Design the link between shoulder and elbow of a toy robot's hand-posed arm. The datum is the shoulder's lift axis, along x; y is up, z outward.

- Shoulder: a 2 mm steel pin, between cheeks 8.8 mm apart. O-rings, 4 by 1 mm, bear on the link's sides against shoulders at x = ±5.1, and need squeezing to 0.8 mm. Inboard there is room to radius 5.7.
- Lift stops: hanging, a slot's edge at z = -2.7; fully lifted, a 3.6 mm post at y = 7.3, z = 5.0 in the link's own frame.
- Elbow: axis along z at y = -14.8. The forearm leaves a gap 5.0 mm wide and 9.3 mm across, with 4.4 mm pegs from both sides. Between them a 3 by 1 mm O-ring on a 3 mm tip needs 20 % squeeze.
- A lug on the forearm, from radius 3.6 outward and 26 degrees wide, must sweep 40 degrees either side of straight down, then stop.
- Pull: 90 N.
- 200,000 a year.

Both ends turn on other pieces and take the full pull, so I choose acetal: tough, slippery, and not in need of glue here.

The hub is 8.6 mm wide, which leaves 5.1 - 4.3 = 0.8 mm for each O-ring. Its inboard side has a radius of 5.6 mm, and its top is flat at about 5.5 mm, where it meets the post. The neck is 5.4 mm thick and rests on the slot's edge when the arm hangs.

A solid hub would sink and cool slowly. Pockets from both sides leave ribs of about 1.3 mm, and a 1.6 mm gusset ties hub and neck.

The knuckle is 4.8 mm thick and 8.8 mm across. Its bore is 3 + 2 × 0.8 = 4.6 mm, for the squeeze. Below, it is cut back to radius 3.3 for the lug, and the notch's ends are the stops. That leaves a 1.0 mm wall, with 45/(1.0 × 4.8) = 9.4 MPa of mean tension at 90 N; bending comes on top, so it needs a pull test.

A side core forms the pin's hole.

The part in FreeCAD (millimetres):

```python
"""Upper arm. Its origin is on the lift axis, which runs along x; y is up and z outward."""

import math
import FreeCAD as App
import Part
from FreeCAD import Vector

RIB_DRAFT = 1.0
PIN_DRAFT = 0.7
PLAY = 0.1
GLAND = 0.8
LIFT_PIN_D = 2
HUB_R, HUB_BACK, HUB_T, ARM_T, ARM_W, UPPER_ARM = 8.2, 5.6, 8.6, 5.4, 6.4, 14.8
HUB_POCKETS = [(2.2, 4.2), (-1.3, .9), (-4.7, -2.6)]
GUSSET, GUSSET_W = [(2, -6), (5.4, -6), (3.5, -9.8), (2, -9.8)], 1.6  # a web from the hub to the outside of the neck: (outward, up)
KNUCKLE_R = 4.4
KNUCKLE_T = 4.8
ELBOW_PIN = 3
ELBOW_EAR = 9
ELBOW_BORE = ELBOW_PIN + 2 * GLAND
NOTCH_R, LUG_HALF = 3.3, 13  # a lug in the forearm runs in a notch under the knuckle and stops the elbow
ELBOW = (0, 80)


def tan(degrees):
    return math.tan(math.radians(degrees))


def polar(r, degrees, about=(0, 0)):
    return about[0] + r * math.cos(math.radians(degrees)), about[1] + r * math.sin(math.radians(degrees))


def both_sides(half):
    """A symmetric outline from its +x half."""
    return half + [(-x, y) for x, y in reversed(half)]


def polygon(points):
    """A closed wire through points."""
    points = [Vector(*p) for p in points]
    return Part.makePolygon(points + points[:1])


def front(points, x):
    """Points (outward, up) on the plane at x."""
    return [Vector(x, up, outward) for outward, up in points]


def cheeks(z):
    """The outline of hub and neck at height z, drawn in all round by the draft."""
    g = abs(z) * tan(RIB_DRAFT)
    rise = g * math.tan(math.atan2((HUB_T - ARM_W) / 2, 10.6 - 8) / 2)
    side = both_sides([(HUB_T / 2 - g, 10 - g), (HUB_T / 2 - g, -8 + rise),
                       (ARM_W / 2 - g, -10.6 + rise), (ARM_W / 2 - g, -20 + g)])
    return polygon([(x, y, z) for x, y in side])


def block(x0, y0, x1, y1, z0, z1, draft=RIB_DRAFT):
    """A drafted rib or pad: its given size at z0, wider toward z1 (narrower, if the draft is negative)."""
    ends = [polygon([(x0 - g, y0 - g, z), (x1 + g, y0 - g, z), (x1 + g, y1 + g, z), (x0 - g, y1 + g, z)])
            for z, g in ((z0, 0), (z1, abs(z1 - z0) * tan(draft)))]
    return Part.makeLoft(ends, True, True)


half, neck_end, wide = ARM_T / 2, -UPPER_ARM + ELBOW_EAR / 2 + 0.3, HUB_T / 2 - 1.3
elbow = (0, -UPPER_ARM)

# hub and neck from the front
corner = (math.sqrt(HUB_R ** 2 - (HUB_BACK - 0.1) ** 2), HUB_BACK - 0.1)
neck = [polar(HUB_R, -52), (half, -8.2), (half, neck_end), (KNUCKLE_T / 2, neck_end - 0.2), (KNUCKLE_T / 2, -UPPER_ARM + 2),
        (-KNUCKLE_T / 2, -UPPER_ARM + 2), (-KNUCKLE_T / 2, neck_end - 0.2), (-half, neck_end), (-half, -math.sqrt(HUB_BACK ** 2 - half ** 2))]
edges = [Part.LineSegment(*front([(0, HUB_BACK), corner], -HUB_T)).toShape(),
         Part.Arc(*front([corner, (HUB_R, 0), neck[0]], -HUB_T)).toShape()]
edges += Part.makePolygon(front(neck, -HUB_T)).Edges
edges.append(Part.Arc(*front([neck[-1], (-HUB_BACK, 0), (0, HUB_BACK)], -HUB_T)).toShape())
arm = Part.Face(Part.Wire(edges)).extrude(Vector(2 * HUB_T, 0, 0))

# draft on its cheeks
arm = arm.common(Part.makeLoft([cheeks(z) for z in (-10, 0, 10)], True, True))

gusset = Part.Face(polygon(front(GUSSET, -GUSSET_W / 2))).extrude(Vector(GUSSET_W, 0, 0))
arm = arm.fuse(gusset).removeSplitter()

# ribbed knuckle
notch = (ELBOW[1] - ELBOW[0]) / 2 + LUG_HALF + 0.3
base = Vector(*elbow, -KNUCKLE_T / 2)
knuckle = Part.makeCylinder(KNUCKLE_R, KNUCKLE_T, base)
grooves = []
for i in range(5):
    for angle in (150 + i * 64 / 5, 30 - i * 64 / 5):
        at = polar(KNUCKLE_R + 0.12, angle, elbow)
        grooves.append(Part.makeCylinder(0.42, KNUCKLE_T, Vector(*at, -KNUCKLE_T / 2)))
wedge = Part.Face(polygon([(*p, -KNUCKLE_T / 2) for p in (elbow, polar(9, -90 - notch, elbow), polar(9, -90 + notch, elbow))]))
knuckle = knuckle.cut(grooves).cut(wedge.extrude(Vector(0, 0, KNUCKLE_T)))
knuckle = knuckle.fuse(Part.makeCylinder(NOTCH_R, KNUCKLE_T, base)).removeSplitter()
arm = arm.fuse(knuckle).removeSplitter()

for low, high in HUB_POCKETS:  # coring, which leaves the ribs that show in the slot
    floor = 2 if low < 0 < high else 0.8
    arm = arm.cut(block(-wide, low, wide, high, floor, 9, PIN_DRAFT))
    arm = arm.cut(block(-wide, max(low, -3.8), wide, min(high, 3.4), -floor, -7, PIN_DRAFT))
arm = arm.cut(block(-2.1, neck_end + 1.1, 2.1, -6, half - 1.3, -half - 1))
arm = arm.cut(Part.makeCylinder(ELBOW_BORE / 2, 10, Vector(*elbow, -5)))
arm = arm.cut(Part.makeCylinder((LIFT_PIN_D + PLAY) / 2, 10, Vector(-5, 0, 0), Vector(1, 0, 0)))

result = arm.removeSplitter()
Part.show(result)
```
